- Gives the friction on both sides of a brake's rotor.
- Rotor: aluminium web 59 mm across and 3 mm thick, with six 4 mm holes on a 51.5 mm circle; a 33 mm collar stands on its rear.
- It is pinched between two flat steel faces with 376 N, falling to 363 N when worn. Released, the faces stand 7.25 mm apart, and 0.25 mm of that must stay free.
- The front face begins at 43 mm diameter. Three fixed 8 mm posts stand on a 71 mm circle round the rotor.
- Torque wanted: 6 N·m nominal, never under 4 or over 10.
- Up to 6,000 rpm; closes mostly at standstill, sometimes in an emergency stop.
- 1,500 a year.

The posts leave 63 mm inside them and the front face starts at 43 mm, so the ring runs from 44 to 62 mm. Its mean radius is 26.7 mm. Two faces under 376 N then need a friction coefficient of 0.3 for 6 N·m.

A fibre-filled phenolic friction compound, of the bakelite family, gives 0.24 to 0.42, or 4.8 to 8.4 N·m. Worn, the low end is still 4.65 N·m.

Two bonded rings would bring two glue lines into a 0.25 mm gap. Instead, a weighed charge is pressed hot round the web. It fills the six holes and wraps the rim by 1.5 mm, so it is keyed against turning and peeling. The edges have 1° of draft from the middle. Both faces are then turned to 7 mm overall, 2 mm on each side of the web.

CAD program (CadQuery, mm):

```python
"""Lining. Both friction faces as one moulding on the rotor; z = 0 is the front of the web. stock: left on each face for the lathe."""

import math
import cadquery as cq

LINING_ID, ROTOR_D, LINING_T, LINING_DRAFT = 44, 62, 2, 1
WEB_D, WEB_T = 59, 3
KEY_HOLE_D, KEY_CIRCLE, KEY_HOLES = 4, 51.5, 6  # the lining is moulded through them and round the web's rim
ROTOR_T = WEB_T + 2 * LINING_T


def turned(*points):
    """A solid of revolution about z, through (diameter, z) points."""
    return (
        cq.Workplane("XZ")
        .polyline([(d / 2, z) for d, z in points])
        .close()
        .revolve(360, (0, 0, 0), (0, 1, 0))
    )


stock = 0

middle, half = WEB_T / 2, ROTOR_T / 2 + stock
lean = 2 * half * math.tan(math.radians(LINING_DRAFT))

web = (
    cq.Workplane("XY")
    .circle(WEB_D / 2)
    .polarArray(KEY_CIRCLE / 2, 0, 360, KEY_HOLES)
    .circle(KEY_HOLE_D / 2)
    .extrude(WEB_T)
)

lining = turned(
    (LINING_ID, middle), (LINING_ID + lean, middle - half), (ROTOR_D - lean, middle - half),
    (ROTOR_D, middle), (ROTOR_D - lean, middle + half), (LINING_ID + lean, middle + half),
).cut(web)

result = lining
```
